We need the upright of a floor pedestal that carries a robot arm beside a lathe. It stands on a floor plate 420 mm square and carries a top plate 280 mm square; the two facing surfaces are 631 mm apart, on one vertical centre line. Four floor anchors sit at the corners of a 350 mm square on that line and need a socket spanner from above. Four M12 threads go right through the top plate on a 200 mm square and must stay open below.

The stretched arm tips the top with 700 Nm in any direction and twists it with up to 800 Nm. Bending of the upright may move the tool, 1,750 mm out, by 0.1 mm at most. Coolant splashes it daily. 1,500 a year.

Stiffness decides this part, in every direction and in twist, so I want a closed square section. An open beam would be soft in twist.

Standard S235 tube, 250 mm square with 8 mm walls, has a second moment of about 7.2 × 10⁷ mm⁴. The top tilts by 700,000 × 631 / (210,000 × 7.2 × 10⁷) = 2.9 × 10⁻⁵, which moves the tool 0.05 mm, half of what is allowed. Stress is near 1 MPa.

The inner faces are 234 mm apart, so the M12 threads at ±100 mm open freely inside. Outside, the plate edges stand out 15 mm at the top, enough for a fillet weld, and the anchors lie 50 mm from the wall.

The tube is sawn square to 631 mm and needs no other work. It weighs about 37 kg, is welded to both plates and is coated with them.

CAD program (FreeCAD, mm):

```python
"""Column."""

import FreeCAD as App
import Part
from FreeCAD import Vector

PEDESTAL_H = 700
COLUMN_W, COLUMN_CORNER = 250, 20
COLUMN_WALL = 8
PLATE_THICK = 25
ADAPTER_T = PLATE_THICK
SEAT_Z = ADAPTER_T - 1
FLOOR_PLATE_T = 20
COLUMN_H = PEDESTAL_H - SEAT_Z - PLATE_THICK - FLOOR_PLATE_T


def rounded_column(width, radius, height):
    box = Part.makeBox(width, width, height, Vector(-width / 2, -width / 2, 0))
    corners = [e for e in box.Edges if abs(e.BoundBox.ZLength - height) < 0.01]
    return box.makeFillet(radius, corners)


outer = rounded_column(COLUMN_W, COLUMN_CORNER, COLUMN_H)
inner = rounded_column(COLUMN_W - 2 * COLUMN_WALL, COLUMN_CORNER - COLUMN_WALL, COLUMN_H)
column = outer.cut(inner)

result = column
Part.show(result)
```
